The central unit of a cleaning robot hangs on two 30 mm rods, and this part joins one rod to the unit's sheet tray; the rod must slide through by hand and then be clamped without tools. From the rod's axis, the tray's upright wall is 25 mm to the inside, with three 5.5 mm holes at the rod's height, in the middle and 118 mm to either side; the rod runs in a plastic bush at each end, which plugs in with a 39.7 mm square. On top, 25 mm above the axis, stand a carrying handle with M6 threads 208 mm apart, 7 mm to the outside, and at one end of the robot two posts with M6 threads 170 mm apart, 13 mm to the inside. The handle is pulled up with 500 N, and 300 sleeves are needed a year.

Flat faces are wanted toward the tray and the handle, and a square hole for the bushes, so the sleeve is square tube: 50 × 50 × 5 mm in 6061-T6, sawn to 256 mm. That leaves 10 mm beyond the outer tray screws.

The 5 mm wall gives the three tray screws one diameter of M5 thread. A fourth M5 thread, in the middle of the underside, takes a hand knob that presses on the rod.

Handle and posts are screwed from inside the tube. Each has a 6.6 mm hole in the top wall and a 12 mm hole opposite, through which screw and driver go in. The button heads are 3.3 mm high and still clear the rod by nearly 2 mm. The handle's 500 N is 250 N a screw.

Both sleeves get the post holes, so there is only one part to drill and stock.

The model, in CadQuery:

```python
"""Rod sleeve."""

import cadquery as cq

CLEAR = {3: 3.4, 4: 4.5, 5: 5.5, 6: 6.6, 8: 9, 10: 11, 12: 12.5}
ROD_X = 298
HANDLE_SPAN = 208
SLEEVE_W = 50
SLEEVE_WALL = 5
SLEEVE_R = 2
SLEEVE_L = 256
SLEEVE_SCREWS = (-118, 0, 118)
POST_IN, HANDLE_OUT = 13, 7  # from the middle of a rod sleeve
FRONT_POSTS = [(ROD_X - POST_IN, side * 85) for side in (-1, 1)]

SLEEVE_HANDLE = [(HANDLE_OUT, side * HANDLE_SPAN / 2) for side in (-1, 1)]
SLEEVE_POSTS = [(x - ROD_X, y) for x, y in FRONT_POSTS]

side = cq.Workplane("YZ", origin=(-SLEEVE_W / 2, 0, 0))
bottom = cq.Workplane("XY", origin=(0, 0, -SLEEVE_W / 2))
top = cq.Workplane("XY", origin=(0, 0, SLEEVE_W / 2))
depth = SLEEVE_WALL + 1

# square tube
sleeve = (
    cq.Workplane("XY")
    .box(SLEEVE_W, SLEEVE_L, SLEEVE_W)
    .edges("|Y")
    .fillet(SLEEVE_R)
    .cut(cq.Workplane("XY").box(SLEEVE_W - 2 * SLEEVE_WALL, SLEEVE_L + 2, SLEEVE_W - 2 * SLEEVE_WALL))
)

# M5 threads through the side and bottom walls
sleeve = (
    sleeve
    .cut(side.pushPoints([(y, 0) for y in SLEEVE_SCREWS]).circle(5 / 2).extrude(depth))
    .cut(bottom.circle(5 / 2).extrude(depth))
)

# M6 clearance holes in the top wall, with access holes below them
sleeve = (
    sleeve
    .cut(top.pushPoints(SLEEVE_HANDLE + SLEEVE_POSTS).circle(CLEAR[6] / 2).extrude(-depth))
    .cut(bottom.pushPoints(SLEEVE_HANDLE + SLEEVE_POSTS).circle(12 / 2).extrude(depth))
)

result = sleeve
```
